A gauge's small hand counts whole millimetres, one turn in ten, and this part is the face behind it. It is fixed to the front of a flat brass plate, with the origin at the plate's centre. A 1 mm shaft comes through at (0, 0), and at (-3.5, -9.95) a shaft with a 1.3 mm sleeve that carries the hand, 4.7 mm long. The underside of the hand's hub turns 1.15 mm in front of the plate. A separate ring-shaped dial, with an opening of 33.2 mm, turns 1.1 mm in front of the plate and should hide this part's edge. Marks must stay legible for years in a workshop. 20,000 a year.

To hide its edge, the face has to be wider than the 33.2 mm opening; at 37 mm it runs 1.9 mm under the turning dial all round. It is 0.8 mm thick, which leaves 0.3 mm below that dial and 0.35 mm below the hand's hub.

I blank it from aluminium 5052 sheet, engrave it, paint it pale with black in the grooves, and glue it down. Engraved lines last longer than a print on the surface.

Ten short lines surround the small hand's axis, ending at a ring of 5.1 mm radius. The hand's tip just overlaps them. Lines and ring are V grooves, 0.25 mm wide and about 0.2 mm deep, so a quarter of the sheet's depth is enough.

Both shafts pass through 2 mm holes, with 0.35 mm round the sleeve.

The model, in CadQuery:

```python
"""Inner dial."""

from math import radians, sqrt, tan
import cadquery as cq

RANGE = 10
TICK_W, TICK_ANGLE = 0.25, 60  # V grooves
TICK_DEEP = TICK_W / 2 / tan(radians(TICK_ANGLE / 2))
INNER_D, INNER_T, INNER_HOLE = 37, 0.8, 2
COUNTER_R, COUNTER_TICK = 5.1, 0.8
MODULE, WHEEL_TEETH, CENTRE_TEETH, CENTRE_SHIFT = 0.19, 100, 10, 0.5
MESH = MODULE * ((WHEEL_TEETH + CENTRE_TEETH) / 2 + CENTRE_SHIFT)
COUNTER_X = -3.5
COUNTER = (COUNTER_X, -sqrt(MESH**2 - COUNTER_X**2))  # the small hand's axis


def ticks(count, inner, outer):
    """Evenly spaced V grooves under z = 0, the first on +y."""
    return (
        cq.Workplane("XY")
        .polarArray((inner + outer) / 2, 90, 360, count)
        .slot2D(outer - inner + TICK_W, TICK_W)
        .extrude(0.01 - TICK_DEEP, taper=TICK_ANGLE / 2)
    )


dial = (
    cq.Workplane("XY")
    .circle(INNER_D / 2)
    .pushPoints([(0, 0), COUNTER])
    .circle(INNER_HOLE / 2)
    .extrude(INNER_T)
)
dial = dial.cut(
    ticks(RANGE, COUNTER_R - COUNTER_TICK, COUNTER_R - TICK_W / 4).translate((*COUNTER, INNER_T))
)
vee = [(COUNTER_R - TICK_W / 2, 0), (COUNTER_R + TICK_W / 2, 0), (COUNTER_R, -TICK_DEEP)]
ring = (
    cq.Workplane("XZ", origin=(*COUNTER, INNER_T))
    .polyline(vee)
    .close()
    .revolve(360, (0, 0), (0, 1))
)

result = dial.cut(ring)
```
